Under a reception robot, a 2.3 kg battery goes in through an opening in the chassis. This part closes the opening and carries the battery. It is taken off on site with one hand tool. 1,000 a year.

Datum: centre of the opening, on the chassis' underside. The opening is 81 wide and 181 long. The battery, 80 x 180, stands flush with the underside and is pressed down by foam that is squeezed by 2 mm. Four M4 threads wait in the chassis at ±30 across and ±98.5 along.

Another plate begins 108 ahead. The underside is 20 mm above the floor, and the robot crosses 10 mm sills; leave at least 5 mm over them, screw heads included. Allow 45 N downward, twice the battery's weight. Expect wet shoes and mopped floors.

Only 5 mm of height are free, so the door is a flat plate and not a tray: 1.5 mm DC01 steel, laser cut and powder coated against mop water. With low button heads of 2.2 mm it hangs 3.7 below the chassis, 6.3 above a sill.

It measures 88 x 210 mm. That covers the opening by 3.5 mm at the sides and 14.5 at the ends, where the four 4.5 mm screw holes lie, and stops 3 mm short of the plate ahead. Corners of 8 mm radius leave no point for the hand, and all edges are deburred before coating, so that they neither cut nor shed the powder.

Taken as a beam between the screws, 197 mm apart, 45 N bend it with 45 x 197 / 8 = 1,110 N mm. That is 34 MPa and a sag of under 1 mm, less than the foam's squeeze, so the battery stays tight.

The part in build123d (millimetres):

```python
"""Battery door. z = 0 is its underside; its top, at z = 1.5, lies against the chassis' underside."""

from build123d import *

SHEET = 1.5
CLEAR = {3: 3.4, 4: 4.5, 5: 5.5, 6: 6.6, 8: 8.5}
DOOR, DOOR_SCREW = (88, 210), (30, 98.5)  # the battery stands on a door under the chassis
CUT = Mode.SUBTRACT


def corners(x, y):
    return [(sx * x, sy * y) for sx in (-1, 1) for sy in (-1, 1)]


def drill(d, spots):
    """Round holes in the sketch that is open. A hole at a thread's own diameter is tapped."""
    with Locations(*spots):
        Circle(d / 2, mode=CUT)


with BuildPart() as door:
    with BuildSketch():
        RectangleRounded(*DOOR, 8)
        drill(CLEAR[4], corners(*DOOR_SCREW))
    extrude(amount=SHEET)

result = door.part
```
